This post stands on the outside of a mower's chassis wall and holds one front corner of the engine canopy. The datum is the canopy's M8 bolt, whose axis runs crosswise.

- The wall's flat outer face ends in a top edge 99 mm below the datum.
- The canopy's ear seats 30 mm out from that face.
- A 16 mm threaded bush on the datum passes right through the post.
- Two tubes butt against the post's rear face, 15 mm behind the datum. One is 25 mm across, 106 mm down, rising rearward at 13.8 degrees; the other is 16 mm across, 22 mm down, rising at 9 degrees. Both touch the plane of the wall's outer face.
- The canopy's rail passes overhead, its underside 22.3 mm above the datum.

The canopy weighs about 25 kg. With 3 g jolts shared by two posts, allow 370 N at the bolt. It lives outdoors and is hosed down. We need 400 a year.

The ear's seat and the tubes' plane call for a body 30 mm wide with flat faces, which is 30 mm square box tube in S235, sawn to length. Flat faces also give the two tubes a simple mitred joint.

With a 2 mm wall, the worst bending is at the wall's top edge: 370 N × 99 mm over a section modulus of about 1,815 mm³, or 20 MPa. Stiffness and weldability matter more than strength here.

The post is 144 mm long. Its foot lies 124 mm below the bolt, so it laps the chassis wall by about 25 mm for welding, and covers the whole end of the lower tube with 5 mm to spare. Its top stands 20 mm above the bolt, which leaves 2.3 mm under the rail. A post 2 mm longer would leave only 0.3 mm. Sawing and welding can't hold that: the rail might land on the post before the ear's hole meets the bush.

The only machining is a 16 mm hole through both side walls. The bush in it takes the bolt's clamping force, which would otherwise squash the hollow section.

CAD program (FreeCAD, mm):

```python
"""Corner post.

The origin is the middle of the tube's section at its foot, with z up and y crosswise.
The canopy's bolt, the brief's datum, lies along y at z = 124.
POST_Z and EAR_BOLT_Z are the heights of foot and bolt above the ground.
"""

import FreeCAD as App
import Part
from FreeCAD import Vector

BEAM_WALL = 2
POST = 30
POST_Z = 318
POST_H = 144  # ends 2.3 mm under the canopy's rail
POST_BUSH_D = 16
EAR_BOLT_Z = 442


def rounded_bar(size, length, radius):
    bar = Part.makeBox(size, size, length, Vector(-size / 2, -size / 2, 0))
    upright = [e for e in bar.Edges if e.BoundBox.ZLength > length / 2]
    return bar.makeFillet(radius, upright)


def box_tube(size, length):
    outer = rounded_bar(size, length, 2 * BEAM_WALL)
    inner = rounded_bar(size - 2 * BEAM_WALL, length, BEAM_WALL)
    return outer.cut(inner)


bolt_hole = Part.makeCylinder(
    POST_BUSH_D / 2, POST, Vector(0, POST / 2, EAR_BOLT_Z - POST_Z), Vector(0, -1, 0)
)
post = box_tube(POST, POST_H).cut(bolt_hole)

result = post
Part.show(result)
```
